Seven round leads enter a robot's hull through a metal gland with a 14 mm bore and a 26 mm head, which is filled from above with liquid potting; this piece closes the gland's lower end, keeps the leads apart and stops the potting from running out until it sets. Measured from the gland's axis, one 3.5 mm lead lies in the centre and six of 2.6 mm lie on a radius of 4.3 mm, every 60° from 45°. Below it the leads hang in pool water and bend as the legs move, and ten pieces are needed a year.

The piece is a sieve with a collar. Seven close holes behind a deep mouth suit resin printing, and ten a year justify no tool.

A 13.8 mm spigot enters the gland's bore by 4 mm, with 0.1 mm all round for glue. Its end is a floor 2 mm thick with holes 0.2 mm larger than the leads. That gap, 0.1 mm all round, holds back only thick potting: of an 18 mm filling as thin as 1 Pa·s, over a third would run out in half an hour. So once the leads are threaded, the gaps are closed from below with non-sag polyurethane sealant, which sets before the potting is poured. Above the chamfers at least 1 mm of resin stays between the holes. Their lower edges are chamfered by 0.25 mm so that the leads thread easily.

A flange of 26 mm, 3 mm thick, covers the gland's head and sets the depth. Below it a 17 mm neck with a 12 mm bore surrounds the leads for another 4 mm. Its mouth is chamfered by 1 mm, so a bending lead doesn't rub on a sharp edge. It is printed with the spigot up.

CAD program (CadQuery, mm):

```python
"""Gland cup. The white mouth of the gland: its sieve spaces the leads and holds the potting in while it sets."""

import math
import cadquery as cq

GLAND_BORE = 14
CUP_D, CUP_T, CUP_NECK_D, CUP_NECK_H, CUP_BORE, CUP_SPIGOT, CUP_SIEVE = 26, 3, 17, 4, 12, 4, 2
LEAD_D, LIFT_LEAD_D = 2.6, 3.5  # round jacketed leads: of servos and jets, and of the lift's motor and switch
LEAD_RING = 4.3
HIP_SPOT, KNEE_SPOT, JET_SPOT = 255, 315, 15  # where each of a leg's leads stands in its gland
LEGS = [("front", -90, 1), ("right", 0, -1), ("rear", 90, 1), ("left", 180, -1)]
FIT = 0.2


def turned(angle, x, y):
    """A point of a leg's plan, in the robot's plan."""
    c, s = math.cos(math.radians(angle)), math.sin(math.radians(angle))
    return round(x * c - y * s, 3), round(x * s + y * c, 3)


LEAD_SPOTS = [turned(a + hand * spot, LEAD_RING, 0) for _, a, hand in LEGS[:2] for spot in (HIP_SPOT, KNEE_SPOT, JET_SPOT)]


def mouths(body, radius, level):
    """The round edges of that radius which lie at that level along z."""
    return body.edges("%CIRCLE").filter(lambda edge: abs(edge.Center().z - level) < 0.01 and abs(edge.radius() - radius) < 0.001)


def spun(points):
    """A solid turned about z from a profile of (radius, z)."""
    return cq.Workplane("XZ").polyline(points).close().revolve(360, (0, 0, 0), (0, 1, 0))


top, spigot, bore = CUP_NECK_H + CUP_T, (GLAND_BORE - FIT) / 2, CUP_BORE / 2
end = top + CUP_SPIGOT
cup = spun([(bore + 1, 0), (CUP_NECK_D / 2 - 0.5, 0), (CUP_NECK_D / 2, 0.5), (CUP_NECK_D / 2, CUP_NECK_H), (CUP_D / 2 - 1, CUP_NECK_H), (CUP_D / 2, CUP_NECK_H + 1),
            (CUP_D / 2, top), (spigot, top), (spigot, end - 0.3), (spigot - 0.3, end), (0, end), (0, end - CUP_SIEVE), (bore, end - CUP_SIEVE), (bore, 1)])
for spots, d in (([(0, 0)], LIFT_LEAD_D + FIT), (LEAD_SPOTS, LEAD_D + FIT)):
    cup = cup.cut(cq.Workplane("XY").pushPoints(spots).circle(d / 2).extrude(end + 1))
    cup = mouths(cup, d / 2, end - CUP_SIEVE).chamfer(0.25)

result = cup
```
